The rotor hub on our helicopter rocks like a seesaw on a cross bolt, round a steel mast 35 mm in diameter. When the rotor is slow and the wind gusts, it can rock too far and knock metal on metal. I want a soft stop there.

From the bolt's axis: the hub has a recess on each side of the mast, from 60 mm below the bolt down to its lower face at 72 mm. With the hub level, the recess's back wall stands 30.1 mm from the mast's centre line, flat over a width of 21 mm. The soft stop should touch at 6.7 degrees; the hub's own edge meets the mast at 7.5. It must stand grease, rain and sun. 160 a year.

The pad's lower edge reaches the mast first, 72 mm below the bolt. At 6.7 degrees a point there touches the mast's 17.5 mm radius if it starts 26.1 mm from the centre line. The wall is at 30.1, so the pad is 4 mm thick.

From there to 7.5 degrees the edge is squeezed by about 1 mm, a quarter of its thickness. That slows the hub before the metal edge takes the rest, and rubber comes back from it.

The other sizes fill the recess: 12 mm high, and 20 mm wide on a flat of 21, with corners of 2 mm radius. It is a plain block, so the same piece serves both sides and can't be put in upside down.

NBR stands grease. Sun ages it slowly, but the recess shades it, and a worn pad is cheap to replace. It is laser cut from sheet and glued in.

The part in FreeCAD (millimetres):

```python
"""Teeter pad, drawn lying flat: x is the height from the bolt's axis, y runs along the bolt, and z = 0 is the face that is glued to the recess's back wall."""

import FreeCAD as App
import Part
from FreeCAD import Vector

HUB_BOTTOM = -72
STOP_Z = -60
PAD_T = 4
PAD_W = 20

pad = Part.makeBox(STOP_Z - HUB_BOTTOM, PAD_W, PAD_T, Vector(HUB_BOTTOM, -PAD_W / 2, 0))
corners = [e for e in pad.Edges if e.BoundBox.ZLength > PAD_T / 2]

result = pad.makeFillet(2, corners)
Part.show(result)
```
